Carry the bars that connect 12 stator coils into three phases.

- Datum: motor axis and the top of the end insulator on which this part rests. The insulator has an outer wall of 130 to 132.7 mm and 12 cheeks whose inner faces lie 46.07 mm from the axis.
- Wire ends, 1.4 mm thick, rise 3 mm above the datum: 12 on a 95.7 mm circle, 9.6° ahead of each tooth, and 12 on a 124.2 mm circle, 11.4° behind it.
- Bars: nine links, one star bar and three terminals, 3.6 mm wide and 0.8 mm thick, soldered to the wires.
- A temperature sensor's 3.2 mm lead passes 56 mm from the axis, midway between the first two teeth.
- Surrounding shield: 133 mm across.
- Lid: a plastic guard, 131.4 mm across, lies on top of the ring and closes the channels. Its 2 mm lip, 89 mm across, fits inside the ring's bore.
- 600 V between phases, 155 °C, resin impregnation.
- 10,000 a year.

Bars at different phase voltages lie close together here and are soldered in place. PPS with 40% glass stands the heat, and injection moulding forms all the channels at once. The channels' walls are 3 mm deep and would drag in the mould if they stood upright, so they have 0.5° of draft, which widens each channel to 4.15 mm at the top.

Each bar has its own channel, 4.1 mm wide at the bottom, above a 1.2 mm floor that separates it from the coils. The ring is 4.2 mm high, so the wire ends stop 1.2 mm below its top. Twenty-four holes narrow from 2.8 to 1.8 mm and guide the wires up as the ring is lowered. A 3.7 mm hole passes the sensor's lead.

A 2 mm lip fits inside the insulator's cheeks with 0.1 mm of play and centres the ring. The outside, 131.6 mm, rests on the insulator's wall and clears the shield.

The part in CadQuery (millimetres):

```python
"""Connection ring. It lies on the rear end insulator, with a lip inside its cheeks; each bar has a channel of its own."""

from math import cos, radians, sin, sqrt, tan
import cadquery as cq

DRAFT_LONG = 1
LEAD_IN = 0.5
TEETH, FIRST_TOOTH = 12, 105
TOOTH_ANGLE = 360 / TEETH
TOOTH_W = 14
LINER_T = 0.25
LINER_PLAY = 0.02
LINED = LINER_PLAY + LINER_T
INSULATOR_H = 16
INSULATOR_WALL = 1.7
DRAFT_PLASTIC = 0.6
DRAFT_CHANNEL = 0.5  # on the walls between the bars
WIRE_ENAMELLED = 1.4
WIRE_PITCH, FIRST_LANE, LAYER_TURNS = 1.42, 49.2, (9, 9, 8, 4)  # a straight lane of 3.2 stays free between two coils, for a winding needle of 2.4
START_JOG, END_JOG = (-2, 3), (6, 9)  # how far each lead steps along its tooth, and how far behind the stack
COIL_CHEEK = 47.6
SENSOR_D = 3.4
PHASES = 3
RING_BORE, RING_OD, RING_FLOOR, RING_H, RING_LIP, RING_PLAY = 89, 131.6, 1.2, 4.2, 2, 0.1
CHANNEL_W = 4.1
FUNNEL = (1.8, 2.8)
TERMINAL_CHANNEL = 0.3
GUARD_HOLE = 3.7


def slope(length, angle):
    return length * tan(radians(angle))


def turned(point, angle):
    """The point (x, y) turned about the origin."""
    x, y = point
    c, s = cos(radians(angle)), sin(radians(angle))
    return (x * c - y * s, x * s + y * c)


COIL_ANGLES = [FIRST_TOOTH - k * TOOTH_ANGLE for k in range(TEETH)]  # from the star point to the phase leads


def coil_runs():
    """Where the wire runs through the slots beside a tooth that lies along x. It changes lane in front and climbs a layer behind."""
    def run(side):
        return (FIRST_LANE + lane * WIRE_PITCH, side * (TOOTH_W / 2 + LINED + WIRE_ENAMELLED / 2 + layer * WIRE_PITCH))

    lane, runs = 0, []
    for layer, turns in enumerate(LAYER_TURNS):
        for _ in range(turns):
            runs.append(run(1))
            lane += -1 if layer % 2 else 1
            runs.append(run(-1))
    return runs


FIRST_RUN, LAST_RUN = coil_runs()[0], coil_runs()[-1]
COIL_START, COIL_END = (FIRST_RUN[0] + START_JOG[0], FIRST_RUN[1]), (LAST_RUN[0] + END_JOG[0], LAST_RUN[1])


def sensor_place():
    """On the middle of the slot between the first two coils, against the first one's last turn."""
    x, y = turned(LAST_RUN, TOOTH_ANGLE / 2)
    return turned((x - sqrt(((SENSOR_D + WIRE_ENAMELLED) / 2) ** 2 - y * y), 0), FIRST_TOOTH - TOOTH_ANGLE / 2)


def coil_tips(tip, angles):
    return [turned(tip, angle) for angle in angles]


def link_arc():
    """From the end of a coil that lies along x, inward to the start of the next coil of its phase."""
    start, end = cq.Vector(*COIL_END), cq.Vector(*turned(COIL_START, -PHASES * TOOTH_ANGLE))
    middle = (start.normalized() + end.normalized()).normalized() * ((start.Length + end.Length) / 2)
    return cq.Edge.makeThreePointArc(start, middle, end)


def terminal_arc():
    """The first part of a link."""
    return cq.Edge.makeThreePointArc(*link_arc().positions([0, TERMINAL_CHANNEL / 2, TERMINAL_CHANNEL]))


def star_arc():
    """Through the starts of a coil that lies along x and of the next two."""
    tips = coil_tips(COIL_START, [-k * TOOTH_ANGLE for k in range(PHASES)])
    return cq.Edge.makeThreePointArc(*[cq.Vector(*tip) for tip in tips])


def along_arc(arc, width, z):
    """The outline of a slot with round ends along the arc, at height z."""
    center, points = arc.arcCenter(), arc.positions([0, 0.5, 1])
    out = [p + (p - center).normalized() * (width / 2) for p in points]
    inn = [p - (p - center).normalized() * (width / 2) for p in points]
    start_cap = points[0] - arc.tangentAt(0).normalized() * (width / 2)
    end_cap = points[2] + arc.tangentAt(1).normalized() * (width / 2)
    return (
        cq.Workplane("XY", origin=(0, 0, z))
        .moveTo(out[0].x, out[0].y)
        .threePointArc(out[1], out[2])
        .threePointArc(end_cap, inn[2])
        .threePointArc(inn[1], inn[0])
        .threePointArc(start_cap, out[0])
        .close()
        .val()
    )


def bar_channel(arc):
    """The room for a bar, which widens from its floor and runs out above the ring."""
    return cq.Workplane(obj=cq.Solid.makeLoft(
        [along_arc(arc, CHANNEL_W + 2 * slope(rise, DRAFT_CHANNEL), RING_FLOOR + rise) for rise in (0, RING_H)], True))


LINK_ANGLES, TERMINAL_ANGLES = COIL_ANGLES[:-PHASES], COIL_ANGLES[:-PHASES - 1:-1]

bore, outer, lean = RING_BORE / 2, RING_OD / 2, slope(RING_H, DRAFT_LONG)
lip = COIL_CHEEK - INSULATOR_WALL + slope(INSULATOR_H, DRAFT_PLASTIC) - RING_PLAY
channels = [(link_arc(), LINK_ANGLES), (terminal_arc(), TERMINAL_ANGLES), (star_arc(), [FIRST_TOOTH])]
carrier = (
    cq.Workplane("XZ")
    .polyline([(bore, -RING_LIP), (lip - LEAD_IN, -RING_LIP), (lip, LEAD_IN - RING_LIP), (lip, 0), (outer, 0), (outer - lean, RING_H),
               (bore + 2 * lean, RING_H)])
    .close()
    .revolve(360, (0, 0, 0), (0, 1, 0))
)
for arc, angles in channels:
    channel = bar_channel(arc)
    for angle in angles:
        carrier = carrier.cut(channel.rotate((0, 0, 0), (0, 0, 1), angle))

funnel = cq.Workplane(obj=cq.Solid.makeCone(FUNNEL[1] / 2, FUNNEL[0] / 2, RING_FLOOR))
for x, y in coil_tips(COIL_START, COIL_ANGLES) + coil_tips(COIL_END, COIL_ANGLES):
    carrier = carrier.cut(funnel.translate((x, y, 0)))

guard_hole = cq.Workplane(obj=cq.Solid.makeCone(GUARD_HOLE / 2, GUARD_HOLE / 2 + slope(RING_H, DRAFT_PLASTIC), RING_H))
carrier = carrier.cut(guard_hole.translate((*sensor_place(), 0)))

result = carrier
```
